- Links a camera gimbal's pan motor to the upright neck behind it. Datum: pan axis and the motor's foot face; y points back.
- Motor above: 46 mm across, spigot 20 mm by 1.5 mm, four M3 threads on a 30 mm circle at 45 degrees. Its shaft end and encoder need the centre open.
- Neck: a flat plate standing against the arm's end at y = 76. Two M3 screws at x = ±12 and two 2 mm dowels at x = ±17, all 4 mm below the foot face.
- Two braces, 6 mm thick, lie underneath at x = ±15; M3 screws come down through the arm at y = 28 and 62.
- A small holder underneath takes M3 screws at x = ±15, y = 0.
- Load: up to 2.8 N m bending at the neck in a 3 g landing. The camera shows any flexing.
- 120 a year.

The end joint decides the thickness. Screws and dowels enter edge-on, 4 mm below the top, so an 8 mm plate puts them in its middle with 3 mm of metal above and below each dowel. It is milled from 6061-T6; the end is tapped, and its dowel holes are reamed to a press fit.

In plan the arm is a 46 mm disc under the motor that runs into a 40 mm wide bar, with 8 mm fillets between. The width leaves 2 mm outside the dowels. A 30 x 16 mm slot saves weight along the middle and stays clear of the brace screws. Beside it 24 x 8 mm of metal remains, and 2.8 N m gives 11 MPa there, so strength is ample and the section serves stiffness.

A 20.1 mm hole centres the motor and leaves room for shaft and encoder. The holder's threads go straight into the arm, apart from the motor's own screws.

The part in CadQuery (millimetres):

```python
"""Pan arm. z = 0 is its underside; the motor's foot face lies on its top, at z = 8."""

import cadquery as cq

M3 = 3
M3_CORE = 2.5
M3_CLEAR = 3.4
PIN_PRESS = 0.02
CAN_D = 46
PAN_Y = 20
G_BOSS_D = 20
G_BASE_PCD = 30
END_THREAD = 8.5
PAN_ARM_T = 8
NECK_Y = 96
NECK_W = 40
NECK_PITCH = 24
GUSSET_X = 15
GUSSET_TOP = (14, 48)
PEG_D = 2
PEG_DEPTH = 5
NECK_PEGS = 34
HOLDER_PITCH = 30

length = NECK_Y - PAN_Y


def end_holes(d, depth, pitch, core):
    """A pair of blind holes in the neck's end, whose drill goes on for 1.5."""
    at = [(side * pitch / 2, 0) for side in (1, -1)]
    return (
        cq.Workplane("XZ", origin=(0, length, PAN_ARM_T / 2))
        .pushPoints(at).circle(d / 2).extrude(depth)
        .pushPoints(at).circle(core / 2).extrude(depth + 1.5)
    )


def peg_holes(pitch):
    """Blind reamed holes, tight on their dowels."""
    return end_holes(PEG_D - PIN_PRESS, PEG_DEPTH + 0.5, pitch, core=PEG_D - 0.2)


HOLDER_SCREWS = [(side * HOLDER_PITCH / 2, 0) for side in (1, -1)]
GUSSET_TOP_SCREWS = [(side * GUSSET_X, length - ahead) for side in (1, -1) for ahead in GUSSET_TOP]

neck = cq.Workplane("XY").box(NECK_W, length, PAN_ARM_T, centered=(True, False, False))
part = (
    cq.Workplane("XY")
    .circle(CAN_D / 2)
    .extrude(PAN_ARM_T)
    .union(neck)
    .edges("|Z")
    .edges(cq.selectors.BoxSelector((-NECK_W, 1, 0), (NECK_W, length - 1, PAN_ARM_T)))
    .fillet(8)
)
part = part.moveTo(0, 48).slot2D(30, 16, 90).cutThruAll()

# The pilot and screw holes that take a gimbal motor's base
part = part.moveTo(0, 0).circle((G_BOSS_D - 0.1) / 2 + 0.1).cutThruAll()
part = part.pushPoints([(0, 0)]).polarArray(G_BASE_PCD / 2, 45, 360, 4).circle(M3_CLEAR / 2).cutThruAll()

part = part.pushPoints(GUSSET_TOP_SCREWS).circle(M3_CLEAR / 2).cutThruAll()
part = part.pushPoints(HOLDER_SCREWS).circle(M3 / 2).cutThruAll()
part = part.cut(end_holes(M3, END_THREAD, NECK_PITCH, core=M3_CORE))
part = part.cut(peg_holes(NECK_PEGS))

result = part
```
